The focusing screen of a reflex camera lies in a pocket in the floor of the finder well, its top level with the floor. It is cemented to a shim at its edge, but a knock must not throw it out if the cement fails. Design the piece that keeps it in.

Datum: the centre of the glass, which measures 38 x 25 mm and weighs 16 g. The image below it is 34 x 22.4 mm and must stay clear. Two M2 screws go down through the floor into the chassis, 18 mm behind the centre and 12 mm to each side; they also hold the rear of the mirror box, so your piece is clamped under their heads. The floor is 42 mm wide and runs from 16 mm in front of the centre to 24 mm behind it. Stray reflections would show in the finder. Yearly need: 17,000.

Glass and floor are level, so one flat sheet can lie on both. I stamp it from 0.5 mm steel DC01 and paint it black against reflections.

The window is 36 x 24 mm. That clears the image by 1 mm at the sides and 0.8 mm at front and rear, and laps the glass by 1 mm and 0.5 mm. The outside is 41 x 36.6 mm, inside the floor on all sides.

The rear band is 9 mm deep, because it holds the two 2.2 mm screw holes; the front band is 3.6 mm and the side bands are 2.5 mm. There are no screws in front, so the front edge holds the glass only by the stiffness of the sheet. That is enough for a second safeguard behind the cement. All corners have a 1 mm radius.

The part in FreeCAD (millimetres):

```python
"""Screen frame. The centre of the glass is at x = 0, y = 9.5; y runs to the rear, and the underside is at z = 0."""

import FreeCAD as App
import Part
from FreeCAD import Vector

SHEET = 0.5
GATE_W = 36
GATE_H = 24
FRAME_SCREWS = [(-12, 27.5), (12, 27.5)]
SCREEN_Y = 9.5
BOX_FRONT = -6.6


def panel(x0, x1, y0, y1, radius):
    box = Part.makeBox(x1 - x0, y1 - y0, SHEET, Vector(x0, y0, 0))
    upright = [e for e in box.Edges if e.BoundBox.ZLength > SHEET / 2]
    return box.makeFillet(radius, upright)


frame = panel(-20.5, 20.5, BOX_FRONT + 0.5, 30.5, 1)
gate = panel(-GATE_W / 2, GATE_W / 2, SCREEN_Y - GATE_H / 2, SCREEN_Y + GATE_H / 2, 1)
screws = [Part.makeCylinder(2.2 / 2, SHEET, Vector(x, y, 0)) for x, y in FRAME_SCREWS]

result = frame.cut([gate] + screws).removeSplitter()
Part.show(result)
```
